Two 6 mm aluminium plates carry the bearings of a flat gearbox. Their inner faces must stay 21 mm apart, because the spindles between them have only 0.3 mm of end play. Six equal spacers do this, 360 a year.

Each plate has a round seat for the spacer, 12.4 mm across and 2 mm deep, on the same axis. An M5 × 12 button screw comes through each plate from outside. The nearest gear teeth pass 14.9 mm from the axis.

The upper plate also carries the hood: at worst one spacer sees the full 200 N of a person leaning on it. It is warm and damp in there. Dowels set the plates sideways, so the spacer need not locate them.

What counts here is length. With 2 mm sunk in each plate, a 21 mm gap needs 25 mm between the end faces, and all six must agree well within the spindles' 0.3 mm of play. Turning gives square faces and a close length from plain bar.

I choose 6061 aluminium, the plates' own metal: it grows with them as the box warms, and it doesn't rust. The diameter is 12 mm, which leaves 0.4 mm of play in the seat, so that the dowels alone align the plates. It stays almost 9 mm clear of the gear teeth. Even 200 N on one pillar is only about 2 MPa.

Each end is tapped M5, 11 mm deep. The screw passes the 4 mm of plate left under the seat and reaches 8 mm into the thread. The ends have 0.5 mm chamfers to enter the seats.

CAD program (CadQuery, mm):

```python
"""Pillar."""

import cadquery as cq

PLATE_GAP = 21
PILLAR_D = 12
PILLAR_SEAT = 2
PILLAR_THREAD = 11
PILLAR_L = PLATE_GAP + 2 * PILLAR_SEAT

pillar = (
    cq.Workplane("XY")
    .circle(PILLAR_D / 2)
    .extrude(PILLAR_L)
    .edges("%CIRCLE")
    .chamfer(0.5)
    .faces(">Z")
    .workplane()
    .hole(2 * 2.1)
)
# M5
pillar = pillar.faces(">Z").workplane().hole(2 * 2.5, PILLAR_THREAD)
pillar = pillar.faces("<Z").workplane().hole(2 * 2.5, PILLAR_THREAD)

result = pillar
```
